- Cross member of the floor frame of a pallet handling cell; 75 a year, all alike.
- Datum: x = 0 on the line of travel, y = 0 on the member's centre line, z = 0 on the floor.
- On its top face, z = 30.5, lie lengthwise beams: 100 wide at x = ±365, 70 wide at −173, 50 wide at +200.
- Levelling feet with M16 studs at x = −860, −450 and +438. Their pads are 8 high.
- Shelf posts stand at x = −925 and −675, each held by two M8 screws at y = ±44.
- A cable trough is held by M6 screws at x = −622, y = ±30.
- Wall rails have their inner faces at x = −950 and +470; the member may reach them.
- Worst loads: 6 kN on the post at −925 with 9 kN on the one at −675; 6 kN on either beam at ±365.
- Workshop floor, some coolant.

Everything here is a straight bar with holes, so I saw S235 flat bar, 120 × 20, to 1,420 mm. It fills the space between the wall rails, and it welds to the beams without preparation.

The width comes from the post screws at ±44, which keep 16 mm to the edge. The thickness has to fit between the foot pads and the top face, 22.5 mm in all. At 20 mm the M16 studs get 1.25 diameters of thread, and no nuts need welding on.

The full shelves are the hard case, not the moving machine. At x = −675 the moment is 9 kN × 185 × 225 / 410, less the relief from the overhanging post: about 700 Nm. Across the two M8 holes the section modulus is 104 × 20² / 6 = 6,930 mm³, so the stress is 101 MPa, under half of yield. The beams at ±365 stand close to a foot and give under 60 MPa.

All holes go right through. One pattern serves all three places, though the middle one carries no posts.

The model, in OpenSCAD:

```openscad
// Tie. z = 0 is its underside, 10.5 above the floor.

$fn = 96;

TIE_W = 120;
TIE_T = 20;
TIE_FEET = [-860, -450, 438];
WALL_L = -990;
WALL_R = 510;
WALL_D = 40;
POST = 50;
FOOT_HOLES = [-44, 44];
FRONT_POST_X = -675;
SHELF_POST_X = WALL_L + WALL_D + POST / 2;
eps = 0.01;

function grid(us, vs) = [for (u = us) for (v = vs) [u, v]];

TROUGH_HOLES = grid([-622], [-30, 30]);

left = WALL_L + WALL_D;
right = WALL_R - WALL_D;
taps = grid([SHELF_POST_X, FRONT_POST_X], FOOT_HOLES);

module holes(points, d) {
    for (p = points)
        translate([p[0], p[1], -eps])
            cylinder(d = d, h = TIE_T + 2 * eps);
}

difference() {
    translate([left, -TIE_W / 2, 0])
        cube([right - left, TIE_W, TIE_T]);
    holes(grid(TIE_FEET, [0]), 16);
    holes(taps, 8);
    holes(TROUGH_HOLES, 6);
}
```
